- Take 225 A from a bus bar straight down to a removable cable lug, inside an indoor panelboard.
- Datum: the bar's front face, on the axis of the joint bolt. The bar is 55 mm wide and ends 30 mm below the axis. A 23.6 mm insulating collar surrounds the bolt.
- The lug stands on the strap's front, 27 mm wide, from 114 to 60 mm below the axis; its tang is the upper 25 mm. M6 bolts pass at 5.5 mm left, 77 below, and 5.5 mm right, 67 below.
- A rib under the lug, 6 mm wide, 4 high and 27 long, lies across the strap 102.4 mm below the axis. It must take the 31 N·m of the cable screw.
- Behind the strap, a nut plate is held by an M6 screw 89 mm below the axis, under the lug. An insulating base takes another at 134 mm, under the cable. Neither head may stand proud.
- Volume: 2,000 a year.

A straight strap is the shortest way down, and it keeps the bar's section: 55 × 6 mm with 2 mm rounded edges. That is 327 mm², or 225 / 327 = 0.69 A/mm².

- **Slot.** The lug's rib drops into a slot 6.4 mm wide. Its straight part is 27 mm long, so the rib's square ends fit. If the bolted faces slip, opposite corners of the rib take 31,000 / 27 = 1.1 kN each. The slot lies below the tang, where the strap no longer carries current.
- **Screws.** Both holes have 90° countersinks, 13.8 mm wide, which put the heads 0.2 mm under the surface. The lug then seats flat and the cable passes freely.
- **Length.** 175 mm runs from 30 mm above the joint bolt to 11 mm past the base screw.

Round-edged 6101-T6 bar is pierced and cropped to length. The same die half-shears two 5 mm nibs above the lug. The screw holes are then countersunk, and the strap is tin-plated last, so that no cut face stays bare.

CAD program (FreeCAD, mm):

```python
"""Middle strap. It runs straight down from the middle bar to its lug."""

import FreeCAD as App
import Part
from FreeCAD import Vector

SIDES = (-1, 1)
CLEAR = {4: 4.5, 5: 5.5, 6: 6.6, 8: 9, 10: 11}  # clearance holes by thread size
BAR_W = 55
BAR_T = 6
BAR_EDGE = 2
PLAY = 0.4  # of the lug's rib across its slot
JOINT_Z, JOINT_LAP = 294, 60
JOINT_HOLE = 24
LUG_W = 27
TANG_Y = 42
TANG_HOLES = [(s * 5.5, TANG_Y + s * 5) for s in SIDES]
NUT_PLATE_SCREW_Y = 25
HEEL_Y = 11.6
HEEL_W = 6
MIDDLE_LUG_Z = 180
MIDDLE_STRAP_END = 149
MIDDLE_STRAP_HOLES = [(x, MIDDLE_LUG_Z + y - JOINT_Z) for x, y in TANG_HOLES]
HEEL_SLOT_Y, HEEL_SLOT_W = MIDDLE_LUG_Z + HEEL_Y - JOINT_Z, HEEL_W + PLAY
NIB, NIB_HIGH, NIBS = 5, 2.5, [(s * 17.5, -57) for s in SIDES]
BASE_Z = 160
STRAP_SCREW_HEAD, STRAP_SCREW_SUNK = 2.24 * 6, 0.2  # ISO 10642, under the cable
STRAP_SINK = STRAP_SCREW_HEAD + 2 * STRAP_SCREW_SUNK
STRAP_SCREWS = [(0, z - JOINT_Z) for z in (BASE_Z, MIDDLE_LUG_Z + NUT_PLATE_SCREW_Y)]  # into the base, and into the nut plate


def holes(shape, places, d, reach=300):
    """Round holes square to the XY plane, which reach so far to either side of it."""
    return shape.cut([Part.makeCylinder(d / 2, 2 * reach, Vector(x, y, -reach)) for x, y in places])


def bus_bar(start, end, wide=BAR_W):
    """A length of round-edged bar, from y = start to end."""
    bar = Part.makeBox(wide, end - start, BAR_T, Vector(-wide / 2, start, 0))
    return bar.makeFillet(BAR_EDGE, [e for e in bar.Edges if abs(e.Curve.Direction.y) > 0.9])


strap = bus_bar(MIDDLE_STRAP_END - JOINT_Z, JOINT_LAP / 2)
strap = holes(strap, [(0, 0)], JOINT_HOLE)
strap = holes(strap, MIDDLE_STRAP_HOLES, CLEAR[6])

# for the heel of its lug, below the way of the current
x, r = LUG_W / 2, HEEL_SLOT_W / 2
low, high = HEEL_SLOT_Y - r, HEEL_SLOT_Y + r
slot = Part.Wire([
    Part.LineSegment(Vector(-x, low, 0), Vector(x, low, 0)).toShape(),
    Part.Arc(Vector(x, low, 0), Vector(x + r, HEEL_SLOT_Y, 0), Vector(x, high, 0)).toShape(),
    Part.LineSegment(Vector(x, high, 0), Vector(-x, high, 0)).toShape(),
    Part.Arc(Vector(-x, high, 0), Vector(-x - r, HEEL_SLOT_Y, 0), Vector(-x, low, 0)).toShape(),
])
strap = strap.cut(Part.Face(slot).extrude(Vector(0, 0, BAR_T)))

for x, y in NIBS:  # half sheared from behind
    strap = strap.fuse(Part.makeCylinder(NIB / 2, BAR_T + NIB_HIGH, Vector(x, y, 0))).removeSplitter()
    strap = strap.cut(Part.makeCylinder(NIB / 2, NIB_HIGH, Vector(x, y, 0)))

strap = holes(strap, STRAP_SCREWS, CLEAR[6])
for x, y in STRAP_SCREWS:
    # 90 degree countersink, as deep to its tip as its radius
    strap = strap.cut(Part.makeCone(0, STRAP_SINK / 2, STRAP_SINK / 2, Vector(x, y, BAR_T - STRAP_SINK / 2)))

result = strap
Part.show(result)
```
